- Purpose: ties five link posts together, so that a pipe scanner's centring arms all open by the same amount.
- Datum: the ring's axis and the face toward the scanner's body.
- Carrier: a sliding sleeve with a neck 89.09 mm across and 13 mm long, behind a 100 mm shoulder.
- Posts: five, evenly spaced. Each has a foot 35 mm wide and 5.5 mm thick, from 56 to 78 mm off the axis, which stands 2 mm above the datum face. Beyond 78 mm the post thickens to 12 mm.
- Post screws: two M4 each, 63 mm off the axis and 10 mm either side of the post's midline.
- Forces: about 100 N from each link and spring, along the axis. For loading, an 8 mm screw presses on the datum face with up to 600 N, 72 mm out, midway between two posts.
- Used wet. 20 a year.

The posts must not twist, or the arms no longer open alike. So each foot is held by metal and not by its screws alone.

I turn the ring from thick 6061 tube, 162 mm outside and 12 mm thick, then mill the seats in one indexed set-up. Its 89 mm bore is 0.09 mm under the sleeve's neck, and it is pressed on against the shoulder.

Five pockets, 35.1 mm wide and 3.5 mm deep, take the feet with 0.1 mm of play. Outside them the rim has five flats, 78 mm from the axis, where the thick part of each post bears. Pocket and flat together stop a post from turning or tipping.

The M4 threads run 5.7 mm deep from the pocket's floor. Their core holes end 1.4 mm short of the far face, so that side stays closed. The rim between the pockets keeps its full thickness, and that is where the loading screw presses.

CAD program (build123d, mm):

```python
"""Slide ring. Its far face lies on z = 0; the datum face, with the posts' pockets, is at z = 12 and looks up."""

from build123d import *

PITCH = {3: 0.5, 4: 0.7, 5: 0.8, 6: 1.0, 8: 1.25, 12: 1.0, 14: 1.0}
LEAD = 0.5  # lead-in chamfer
RING_D, RING_T = 162, 12
LEGS = 5
ARM_W = 35
POST_SEAT_R = 78
FOOT_R = 56
FOOT_POCKET = 3.5
FOOT_CORNER = 4.5
FOOT_SCREW_R, FOOT_SCREW_Y, FOOT_THREAD_L = 63, 10, 5.7
SLEEVE_NECK = 89
UNDER_TOP = (Align.CENTER, Align.CENTER, Align.MAX)
FROM_END = (Align.MIN, Align.CENTER, Align.CENTER)
LEG_ANGLES = [360 / LEGS * k for k in range(LEGS)]


def half_section(*corners):
    """The half section of a turned piece about Z, from corners (diameter, z) or (diameter, z, chamfer)."""
    points, spots = [], [Vector(c[0] / 2, c[1]) for c in corners]
    for k, (corner, spot) in enumerate(zip(corners, spots)):
        sides = (spots[k - 1], spots[(k + 1) % len(spots)])
        points += [spot + (side - spot).normalized() * corner[2] for side in sides] if len(corner) > 2 else [spot]
    return Plane.XZ * Face(Wire.make_polygon(points))


def ring_section(bore, outside, length, edge=LEAD):
    return half_section((bore, 0, edge), (outside, 0, edge), (outside, length, edge), (bore, length, edge))


def drilled(d, depth):
    """A hole down from each current place."""
    Cylinder(d / 2, depth, align=UNDER_TOP, mode=Mode.SUBTRACT)


def tapped(size, depth):
    """A blind thread down from each current place, with its core hole two pitches deeper."""
    drilled(size, depth)
    drilled(size - PITCH[size], depth + 2 * PITCH[size])


def post_seats(z):
    """Five flats on a ring's rim, each with the pocket for a post's foot in the face at z."""
    with PolarLocations(POST_SEAT_R, LEGS):
        Box(RING_T, RING_D / 2, 4 * RING_T, align=FROM_END, mode=Mode.SUBTRACT)
    with BuildSketch(Plane.XY.offset(z)) as pockets:
        with PolarLocations(FOOT_R - 0.2, LEGS):
            RectangleRounded(40, ARM_W + 0.1, FOOT_CORNER, align=(Align.MIN, Align.CENTER))
    extrude(pockets.sketch, -FOOT_POCKET, mode=Mode.SUBTRACT)
    with Locations([Rot(0, 0, a) * Pos(FOOT_SCREW_R, y, z - FOOT_POCKET) for a in LEG_ANGLES for y in (-FOOT_SCREW_Y, FOOT_SCREW_Y)]):
        tapped(4, FOOT_THREAD_L)


with BuildPart() as ring:
    revolve(ring_section(SLEEVE_NECK, RING_D, RING_T), Axis.Z)
    post_seats(RING_T)

result = ring.part
```
